Design the part that keeps a robot's wheel axle in its bearing housing. Undoing it must free the axle, with both bearings on it, to the outside.

Datum: the axle's centre line and the housing's end face, outward positive.
- The housing ends in a 32 mm round face with a 16 mm bore. It has M3 threads 13 mm either side of the centre.
- The bearing's outer ring is 16 mm outside and 11 mm inside, and lies 0.1 mm behind the face. That float must remain.
- A hub turns with the axle: 10.4 mm in diameter out to 3.9 mm, then a 17 mm hexagon. The wheel itself begins at 6.9 mm.
- Sideways scrub of the tyre pulls the axle outward with 46 N.
- The floor is dry but dusty.

Yearly need: four.

A flat washer with two screw holes does this, so I laser-cut it from 1 mm stainless 304 sheet and tumble off the burrs. It needs no coating.

The bore is 13.5 mm. It overlaps the bearing's outer ring by 1.25 mm all round, stays off the turning inner ring, and leaves 1.55 mm round the hub's nose. The outside matches the housing's 32 mm face.

Being flat, the cap seats on the housing and not on the bearing, so the 0.1 mm float stays whatever the screws' torque. The 46 N pull bends the cap outward between its two screws. Taken midway along their 26 mm, it gives 299 N mm. The sheet is 9.25 mm wide on each side of the bore there, and sees at most 97 MPa, under half of the 205 MPa at which 304 yields.

With 2.4 mm screw heads the stack ends at 3.4 mm, before the hexagon starts at 3.9 mm. The two holes are 3.4 mm, on 26 mm centres.

The part in OpenSCAD (millimetres):

```openscad
// Bearing cap.

$fn = 96;

M3_CLEAR = 3.4;
HOUSING_BOSS = 32;
HOUSING_BORE = 13.5;
CAP_T = 1;
CAP_PITCH = 26;
CAP_HOLES = [for (k = [-1, 1]) [k * CAP_PITCH / 2, 0]];
eps = 0.01;

module ring(bore, outside, height) {
    difference() {
        cylinder(d = outside, h = height);
        translate([0, 0, -eps])
            cylinder(d = bore, h = height + 2 * eps);
    }
}

module cap() {
    difference() {
        ring(HOUSING_BORE, HOUSING_BOSS, CAP_T);
        for (p = CAP_HOLES)
            translate([p[0], p[1], -eps])
                cylinder(d = M3_CLEAR, h = CAP_T + 2 * eps);
    }
}

cap();
```
